Each of three chokes in an outdoor solar inverter needs a housing that holds it in poured compound, closes a window in the case's back wall to IP65, and sheds about 20 W into fan air of 40 °C rising along y. From the mouth's middle, on the wall's outer face, four 4.5 mm holes at x ±30, y ±53 take M4 screws from inside; a foam frame 104 × 126 mm outside and 5 wide seals round them, squeezed to 2 mm; a terminal plate 2 thick, with ends 42 wide and 96 apart, lies flush in the mouth; and the wound ring, 74 across and 37 high, rests on a 2 mm pad with its top 8 below the wall. Housings stand 113 apart in x, with 70 mm free behind the wall from y −66 to 63.5 and 7 above that; 60,000 are needed a year.

A380 die casting gives a tight cup, flange and fins in one piece, and 60,000 a year carry the die. Cup and fins draw opposite ways, with 1.5° of draft, so the die needs no slides.

The room is 47 deep: 2 of pad, 37 of choke and 8 for plate and leads. Its mouth, 86 square, leaves about 5 mm of compound round the ring.

Nine fins, 16 high and 82 long, run with the air. They add 9 × 2 × 82 × 16 = 23,600 mm² to some 23,700 of plain wall and floor. At an assumed 20 W/m²K, 20 W warms the pot by 21 K instead of 42.

A raised land, 92 × 114, bears on the wall, and the flange lies 2 mm lower, which sets the foam's squeeze. Two notches in the land take the terminal plate's ends.

The M4 threads are blind, with 3 mm of metal under each, so no water passes them.

The model, in CadQuery:

```python
"""Boost pot."""

import math

import cadquery as cq

PITCH = {3: 0.5, 4: 0.7, 5: 0.8, 6: 1, 8: 1.25, 10: 1.5}  # ISO 261 coarse
BLIND_THREAD = 7.5  # depth of the M4 threads


def grid(xs, ys):
    return [(x, y) for y in ys for x in xs]


def row(middle, pitch, count):
    return [middle + pitch * (k - (count - 1) / 2) for k in range(count)]


SEAL_ROOM = 2
POT_SIDE, POT_WALL, POT_CORNER, POT_DRAFT, POT_BOSS, POT_CORE = 92, 3, 8, 1.5, 8, 9
POT_LAND, POT_FLANGE = (92, 114), (106, 128)
POT_SCREWS = grid(row(0, 60, 2), row(0, 106, 2))
BOOST_DEPTH = 47
POT_FIN = 16
POT_FINS = row(0, 9, 9)
HEADER, HEADER_T, HEADER_PLAY = (42, 96, 3), SEAL_ROOM, 0.1  # width, length, corner; it lies in two notches of the pot's land


def tap_blind(body, points, d, depth):
    top = body.copyWorkplane(cq.Workplane("XY")).pushPoints(points)
    return top.cboreHole(d - PITCH[d], d, depth, depth + 2 * PITCH[d])


def roots(body, z):
    """The edges at which bosses and ribs stand on the level faces at z."""
    return [edge for face in body.faces("|Z").vals() if abs(face.Center().z - z) < 0.01 for wire in face.innerWires() for edge in wire.Edges()]


def inset(depth, draft):
    return depth * math.tan(math.radians(draft))


def rounded(width, length, corner):
    return cq.Sketch().rect(width, length).vertices().fillet(corner)


def loft_down(top, bottom, depth):
    return cq.Workplane("XY").placeSketch(top, bottom.moved(cq.Location((0, 0, -depth)))).loft(ruled=True)


def drafted_block(width, length, corner, depth):
    """Rounded block from z = 0 down, narrowing by the pot's draft."""
    d = inset(depth, POT_DRAFT)
    return loft_down(rounded(width, length, corner), rounded(width - 2 * d, length - 2 * d, corner - d), depth)


def pot_room(depth):
    side = POT_SIDE - 2 * POT_WALL
    return drafted_block(side, side, POT_CORNER - POT_WALL, depth).faces("<Z").edges().fillet(1.5)


def pot_casting(depth):
    """Finned die casting; its land bears on the case's back wall and the gasket lies on the step round it."""
    floor, under = -depth - POT_WALL, -SEAL_ROOM - POT_WALL
    land = cq.Workplane("XY").placeSketch(rounded(*POT_LAND, POT_CORNER)).extrude(-SEAL_ROOM)
    flange = drafted_block(*POT_FLANGE, POT_CORNER + 7, POT_WALL).translate((0, 0, -SEAL_ROOM))
    pot = drafted_block(POT_SIDE, POT_SIDE, POT_CORNER, -floor).union(land).union(flange)

    # screw bosses
    boss = cq.Solid.makeCone(POT_BOSS / 2, POT_BOSS / 2 - inset(7, 2 * POT_DRAFT), 7, cq.Vector(0, 0, under), cq.Vector(0, 0, -1))
    pot = pot.union(cq.Workplane("XY").pushPoints(POT_SCREWS).eachpoint(lambda loc: boss.moved(loc)))

    straight = POT_SIDE - 10 - 3
    fin = loft_down(
        cq.Sketch().slot(straight, 3, 90),
        cq.Sketch().slot(straight, 3 - 2 * inset(POT_FIN, POT_DRAFT), 90),
        POT_FIN,
    )
    for x in POT_FINS:
        pot = pot.union(fin.translate((x, 0, floor)))

    for z, r in ((floor, 1), (under, 1), (-SEAL_ROOM, 0.5)):
        pot = pot.newObject(roots(pot, z)).fillet(r)

    # cored for drilling
    cone = cq.Solid.makeCone(1.5, 1.2, POT_CORE, cq.Vector(0, 0, 0), cq.Vector(0, 0, -1))
    core = cq.Workplane(obj=cone).faces("<Z").edges().fillet(0.6).val()
    pot = pot.cut(cq.Workplane("XY").pushPoints(POT_SCREWS).eachpoint(lambda loc: core.moved(loc)))

    pot = pot.cut(pot_room(depth))

    # notches for the header
    notches = (
        cq.Workplane("XY")
        .placeSketch(rounded(HEADER[0] + 2 * HEADER_PLAY, HEADER[1] + 2 * HEADER_PLAY, HEADER[2]))
        .extrude(-HEADER_T)
        .faces("<Z")
        .edges()
        .fillet(0.5)
    )
    return pot.cut(notches)


depth = BOOST_DEPTH

pot = pot_casting(depth)
result = tap_blind(pot, POT_SCREWS, 4, BLIND_THREAD)
```
